- Holds a 3.1 kg belt-drive motor inside the hollow elbow of a robot arm.
- Datum: the motor's axis, seen from the pulley side, x to the right and z up.
- Elbow: two machined ribs. Three M6 screws come through them from the front at (22.3, −42.2), (−47.3, 6.6) and (−82.9, −0.7) mm.
- Motor plate: 112 × 82 mm, lies flat behind this part and slides up and down to tighten the belt. Four M4 screws clamp it at (±48, ±22) mm.
- Gap between ribs and motor plate: 6 mm.
- The pulley, with flanges 52 mm across, must pass through to the front.
- It goes in through a 168 × 96 mm hatch.
- Belt force: about 180 N at peak torque.
- 400 a year; dry and enclosed.

Everything lies in one plane in a 6 mm gap, so this is a flat 6 mm plate of S235, laser cut, tapped and zinc-plated. A cast or bent bracket would need tooling or room that isn't there.

All seven holes are threaded in the plate. The M6 screws are driven from the front and the M4 screws from behind, so no nut has to be held inside the elbow.

The window is 55 × 59 mm and lets the 52 mm flanges through with at least 1.5 mm to spare on each side while the motor plate is centred. The outline follows the holes: a rectangle round the motor plate's screws, deepened at the lower right for one M6 screw and drawn out to the left into an ear for the farthest. It measures about 149 × 90 mm and so passes flat through the hatch.

CAD program (build123d, mm):

```python
"""J4 motor bracket."""

import math
from collections import namedtuple
from build123d import *

ELBOW_RISE = 100
STOCK = 3
LEAD = 0.5
SEAL_LEAD = 1.5
SEAL_ANGLE = 30
SEAL_FLARE = SEAL_LEAD * math.tan(math.radians(SEAL_ANGLE))
Metric = namedtuple("Metric", "pitch core clear head key")
METRIC = {3: Metric(0.5, 2.5, 3.4, 5.5, 2.5), 4: Metric(0.7, 3.3, 4.5, 7, 3), 5: Metric(0.8, 4.2, 5.5, 8.5, 4), 6: Metric(1, 5, 6.6, 10, 5),
          8: Metric(1.25, 6.8, 9, 13, 6), 10: Metric(1.5, 8.5, 11, 16, 8), 12: Metric(1.75, 10.2, 13.5, 18, 10)}
PIPE = 9.73  # the 1/8 inch pipe thread
METRIC[PIPE] = Metric(0.907, 8.8, 10, PIPE, 5)


def polar(r, angle, about=(0, 0)):
    return about[0] + r * math.cos(math.radians(angle)), about[1] + r * math.sin(math.radians(angle))


def corners(u, v, about=(0, 0), turn=0):
    return [polar(b * v, turn + 90, polar(a * u, turn, about)) for a, b in ((1, 1), (-1, 1), (-1, -1), (1, -1))]


def belt_centres(length, teeth_a, teeth_b):
    free, step = length - BELT_PITCH * (teeth_a + teeth_b) / 2, BELT_PITCH * (teeth_b - teeth_a) / math.pi
    return (free + math.sqrt(free ** 2 - 2 * step ** 2)) / 4


BELT_PITCH = 5
MOTOR_TEETH = 30
J4_TEETH = 40
J4_CENTRES = belt_centres(350, MOTOR_TEETH, J4_TEETH)
J4_MOTOR_ANGLE = 55
J4_MOTOR = polar(J4_CENTRES, J4_MOTOR_ANGLE, (0, ELBOW_RISE))
J4_PLATE, J4_PLATE_THICK, J4_PLATE_SLOTS, J4_PLATE_TRAVEL = (112, 82), 6, (48, 22), 8
BRACKET_SCREWS = [polar(78, J4_MOTOR_ANGLE + a, (0, ELBOW_RISE)) for a in (-33, 33, 60)]


def way(side):
    """The unit vector of a side such as "-Y"."""
    return Vector(*(float(side[-1] == axis) for axis in "XYZ")) * (-1 if side[0] == "-" else 1)


def point(axis, spot, level):
    """A spot is (y, z) across X, (x, z) across Y and (x, y) across Z; the level lies along the axis."""
    u, v = spot
    return Vector({"X": (level, u, v), "Y": (u, level, v), "Z": (u, v, level)}[axis[-1]])


def plane(axis, level=0):
    named = {"X": Plane.YZ, "Y": Plane.XZ, "Z": Plane.XY}[axis[-1]]
    return Plane(point(axis, (0, 0), level), named.x_dir, named.z_dir)


def outline(*points):
    """A face through corners (u, v), or (u, v, radius) where they are rounded."""
    edges, starts, ends = [], [], []
    for k, p in enumerate(points):
        here, before, after = Vector(p[:2]), Vector(points[k - 1][:2]), Vector(points[(k + 1) % len(points)][:2])
        a, b, r = (before - here).normalized(), (after - here).normalized(), p[2] if len(p) > 2 else 0
        half = math.radians(a.get_angle(b)) / 2
        starts.append(here + a * (r / math.tan(half)))
        ends.append(here + b * (r / math.tan(half)))
        edges.append([Edge.make_three_point_arc(starts[k], here + (a + b).normalized() * (r / math.sin(half) - r), ends[k])] if r else [])
    for k, end in enumerate(ends):
        if (end - starts[(k + 1) % len(ends)]).length > 1e-6:
            edges[k].append(Edge.make_line(end, starts[(k + 1) % len(ends)]))
    face = Face(Wire([edge for pair in edges for edge in pair]))
    return face if face.normal_at().Z > 0 else -face


def oblong(u0, u1, v0, v1, r=0):
    return outline((u0, v0, r), (u1, v0, r), (u1, v1, r), (u0, v1, r))


def tablet(wide, high, r=0, about=(0, 0), turn=0):
    return oblong(-wide / 2, wide / 2, -high / 2, high / 2, r).moved(Pos(*about) * Rot(0, 0, turn))


def edges_at(shape, axis, level):
    return [e for e in shape.edges() if all(abs((e @ t).dot(way(axis[-1])) - level) < 1e-3 for t in (0, 0.3, 1))]


def prism(face, axis, a, b, r_a=0, r_b=0, draft=0, behind=0):
    """The face extruded from level a to level b, narrowing by the draft, with the end edges rounded; it may start behind a."""
    start = a - math.copysign(behind, b - a)
    body = Solid.extrude(plane(axis, start) * face, way(axis[-1]) * (b - start))
    if draft:
        walls = [f for f in body.faces() if abs(f.normal_at().dot(way(axis))) < 0.5]
        body = body.draft(walls, Plane(point(axis, (0, 0), a), z_dir=way(axis[-1]) * (b - a)), draft)
    for level, r in ((a, r_a), (b, r_b)):
        if r:
            body = body.fillet(r, edges_at(body, axis, level))
    return body


def turned(profile, axis="Z", spot=(0, 0)):
    """A body of revolution through corners (radius, level), or (radius, level, rounding)."""
    body = Solid.revolve(Plane.XZ * outline(*profile), 360, Axis.Z)
    return body.moved(Plane(point(axis, spot, 0), x_dir={"X": (0, 0, -1), "Y": (0, 0, -1), "Z": (1, 0, 0)}[axis], z_dir=way(axis)).location)


Seat = namedtuple("Seat", "name side level region band stock", defaults=(0, STOCK))  # a face; band: only so far in from the region's edge is there metal
Bore = namedtuple("Bore", "name side spots d top floor cored fit", defaults=(0, False))  # cored: the diameter that is open before; fit: it locates a piece, and has a lead-in; no depth: only that
SEALED = "sealed"  # a fit that an O-ring enters
Drilled = namedtuple("Drilled", "name side spots d top depth kind through place", defaults=("drill", True, None))  # kind: drill, tap, ream or sink (flat bottom); place: of a slanted hole


def tapped(name, side, spots, size, top, depth, through=False):
    return Drilled(name, side, spots, size, top, depth, "tap", through)


def pilot(hole):
    """Diameter and full depth of the drill that goes ahead of a tap or reamer."""
    if hole.kind == "tap":
        return METRIC[hole.d].core, hole.depth + (0.5 if hole.through else 3 * METRIC[hole.d].pitch)
    if hole.kind == "ream":
        return round(hole.d - 0.2, 1), hole.depth + (0.5 if hole.through else 2)
    return hole.d, hole.depth + 0.5 * (hole.through and hole.kind == "drill")


def removed(cut):
    """The bodies that a machined feature takes away."""
    out = way(cut.side)
    sign = sum(out)
    if isinstance(cut, Seat):
        return [prism(cut.region, cut.side, cut.level, cut.level + sign * (cut.stock + 1))]
    r = cut.d / 2
    if isinstance(cut, Bore):
        lead, flare = (SEAL_LEAD, SEAL_FLARE) if cut.fit == SEALED else (LEAD, LEAD)
        deep, mouth = abs(cut.top - cut.floor), [(r, -lead), (r + flare * (1 + 0.2 / lead), 0.2)] if cut.fit else [(r, 0.2)]
        profile = [*([(0, -deep), (r, -deep)] if deep else [(0, -lead)]), *mouth, (0, 0.2)]
    else:
        core, deep = pilot(cut)
        end = [(0, -deep), (r, -deep)]
        if not cut.through and cut.kind != "sink":
            end = [(0, -deep - (0.3 if cut.kind == "drill" else 0.182) * core), (core / 2, -deep), *([(core / 2, -cut.depth), (r, -cut.depth)] if core < cut.d else [])]
        profile = [*end, (r, 0.2), (0, 0.2)]
    body = turned(profile)
    return [body.moved((getattr(cut, "place", None) or Pos()) * Plane(point(cut.side, spot, cut.top), z_dir=out).location) for spot in cut.spots]


def machine(cuts):
    """Takes the features out of the part that is being built: faces, then bores, then holes."""
    for kind in (Seat, Bore, Drilled):
        if bodies := [body for cut in cuts if isinstance(cut, kind) for body in removed(cut)]:
            add(bodies, mode=Mode.SUBTRACT)


FLANGE_DISC = (52, 2)
Flat = namedtuple("Flat", "thick edge holes cuts", defaults=((),))


def motor_bracket():
    """Round the J4 motor's axis, seen from the front; the motor's pulley passes its window."""
    u, v, ears = J4_PLATE[0] / 2, J4_PLATE[1] / 2 - 2, [(x - J4_MOTOR[0], z - J4_MOTOR[1]) for x, z in BRACKET_SCREWS]
    low, (tip, level) = ears[0][1] - 9, ears[2]
    edge = outline((u, low, 10), (u, v, 10), (-u, v, 10), (tip - 10, level + 10, 8), (tip - 10, level - 12, 8), (-u + 10, low + 8, 10), (0, low, 10))
    return Flat(J4_PLATE_THICK, edge, [tablet(FLANGE_DISC[0] + 3, FLANGE_DISC[0] + 3 + J4_PLATE_TRAVEL / 2, 27)],
                [tapped("elbow", "+Z", ears, 6, J4_PLATE_THICK, J4_PLATE_THICK, True), tapped("motor plate", "+Z", corners(*J4_PLATE_SLOTS), 4, J4_PLATE_THICK, J4_PLATE_THICK, True)])


J4_MOTOR_BRACKET = motor_bracket()
flat = J4_MOTOR_BRACKET

with BuildPart() as part:
    with BuildSketch():
        add(flat.edge)
        for hole in flat.holes:
            add(hole, mode=Mode.SUBTRACT)
    extrude(amount=flat.thick, dir=(0, 0, 1))
    machine(flat.cuts)

result = part.part
```
